The rotor of an eight-pole servo motor is stacked from equal sheets, 38 mm high in all. One design must serve the whole stack, as only one die is paid for; 2.28 million are needed a year.

- Shaft: 20 mm, with a 4 mm key whose top is 11.5 mm from the axis.
- Eight 3 mm rods run through the full stack at radius 21, every 45° from the key.
- Magnets: blocks 12.4 x 4 mm in section and half the stack long, eight in each half. Each pulls outward with 37 N at 5,000 rpm.
- Stator: 56 mm bore with twelve slots. Cogging must stay under 0.1 N m peak to peak.
- Peak torque is 7.8 N m.

Twelve slots and eight poles cog every 15 degrees. If the two halves of the stack stand 7.5 degrees apart, most of that cancels. So the poles sit 3.75 degrees off the keyway, and the rear half uses the same sheet turned over. The rod holes lie symmetrically about the keyway and still line up.

The sheet is 0.5 mm electrical steel from a progressive die. The magnets stand like spokes, and each pole gathers flux from two of them. Hooks narrow each slot from 4.1 to 2.4 mm at the rim and hold the magnet in.

Bridges 1.2 mm wide tie the poles to a hub ring, so a layer is one piece, yet little flux leaks through. The pole faces have a 16 mm radius and reach 27.5 mm, which leaves a gap of 0.5 mm that widens toward the pole's edges. A 1.2 mm hole opposite the keyway roughly offsets the space above the key.

The model, in CadQuery:

```python
"""Rotor sheet."""

from math import cos, radians, sin, sqrt, tan
import cadquery as cq


def polar(r, *angles):
    return [(r * cos(radians(a)), r * sin(radians(a))) for a in angles]


def every(count, first=0):
    return [first + k * 360 / count for k in range(count)]


SHEET = 0.5
POLES, ROTOR_R, POLE_FACE_R, ROTOR_HUB, BRIDGE, BARRIER, HOOK_GAP = 8, 27.5, 16, 13, 1.2, 1.8, 2.4
SKEW = 7.5  # half a cogging period: the poles stand half of it off the keyway, and the rear half's sheets are turned over
MAGNET_W, MAGNET_T, MAGNET_PLAY = 12.4, 4, 0.1
ROD_D, RODS = 3, polar(21, *every(POLES))
COUNTERPOISE_D, COUNTERPOISE = 1.2, polar(17, 180)  # a hole that offsets what the keys leave empty of their ways
KEY_W = 4
KEYWAY = 1.8
ROTOR_D = 20


def pole_faces():
    """The sheet's outline: an arc per pole, meeting its neighbours halfway between the poles."""
    half, centre = 180 / POLES, ROTOR_R - POLE_FACE_R
    valley = centre * cos(radians(half)) + sqrt(POLE_FACE_R**2 - (centre * sin(radians(half))) ** 2)
    outline = cq.Workplane("XY").moveTo(*polar(valley, SKEW / 2 - half)[0])
    for angle in every(POLES, SKEW / 2):
        outline = outline.threePointArc(polar(ROTOR_R, angle)[0], polar(valley, angle + half)[0])
    return outline.close()


def keyed_bore(d):
    """A bore with its DIN 6885 keyway toward +X."""
    keyway = (
        cq.Workplane("XY")
        .box(d / 2 + KEYWAY, KEY_W + 0.04, SHEET, centered=(False, True, False))
        .edges("|Z")
        .fillet(0.3)
    )
    return cq.Workplane("XY").circle(d / 2).extrude(SHEET).union(keyway)


def magnet_slot():
    """A magnet's slot along +X: its flux barriers at the hub, and the mouth between its hooks."""
    half, side, top = radians(180 / POLES), (MAGNET_T + MAGNET_PLAY) / 2, ROTOR_HUB + MAGNET_W + MAGNET_PLAY
    reach = lambda u: u * tan(half) - BRIDGE / 2 / cos(half)
    upper = [
        (ROTOR_HUB, reach(ROTOR_HUB)),
        (ROTOR_HUB + BARRIER, reach(ROTOR_HUB + BARRIER)),
        (ROTOR_HUB + BARRIER, side),
        (top, side),
        (top, HOOK_GAP / 2),
        (ROTOR_R + 1, HOOK_GAP / 2),
    ]
    return [(x, -y) for x, y in upper] + upper[::-1]


sheet = pole_faces().extrude(SHEET)

slot = cq.Workplane("XY").polyline(magnet_slot()).close().extrude(SHEET)
for angle in every(POLES, 180 / POLES + SKEW / 2):
    sheet = sheet.cut(slot.rotate((0, 0, 0), (0, 0, 1), angle))

sheet = (
    sheet.cut(keyed_bore(ROTOR_D))
    .pushPoints(RODS)
    .circle(ROD_D / 2 + 0.03)
    .cutThruAll()
    .pushPoints(COUNTERPOISE)
    .circle(COUNTERPOISE_D / 2)
    .cutThruAll()
)

result = sheet
```
